Pallets rolling onto a lifting table are kept straight by a side guide, and two of these short posts hold the rear guide. Each stands on a table rail, a tube 50 mm wide with 4 mm walls and corners rounded to 6 mm. The guide's 6 mm bracket lies against the side that faces along the line, with two level slots for M10 screws at 63 and 107 mm above the rail, so that the guide can be reset for another pallet width. If a full pallet has to be pushed straight, each post takes 2 kN across the line, 95 mm above the rail. Expect dust and knocks from pallets, and a need for 80 posts a year.

Pallets will hit this guide, and fitters will undo its screws each time they reset it. A solid bar suits both: 35 mm square S235, sawn to 130 mm, drilled and tapped in a jig. It gives each M10 screw up to 35 mm of thread, where a thin tube would need loose nuts.

At the foot, 2 kN x 95 mm = 190 N m on a modulus of 7,146 mm3 gives 27 MPa. The 35 mm width leaves 7.5 mm of rail on each side for the weld, but only the first 1.5 mm is flat before the tube's corner curves away. A 4 mm fillet still fits, as the rail has dropped by less than 1 mm at its toe.

The two threads go right through, at 63 and 107 mm above the rail. Two screws 44 mm apart keep the bracket from tilting when a pallet pushes the guide. The bar ends 23 mm above the upper thread.

The model, in OpenSCAD:

```openscad
// Rear stanchion.

$fn = 96;

DECK_Z = 420;
GUIDE_Z = 515;
STANCHION = 35;
STANCHION_H = [160, 130];
SLOT_PITCH = 44;
SLOT_Z = [GUIDE_Z, GUIDE_Z - 10];
eps = 0.01;

height = STANCHION_H[1];
slot_z = SLOT_Z[1];

difference() {
    translate([-STANCHION / 2, -STANCHION / 2, 0])
        cube([STANCHION, STANCHION, height]);

    for (z = [-SLOT_PITCH / 2, SLOT_PITCH / 2])
        translate([0, 0, slot_z - DECK_Z + z])
            rotate([0, 90, 0])
                cylinder(d = 10, h = STANCHION + 2 * eps, center = true);
}
```
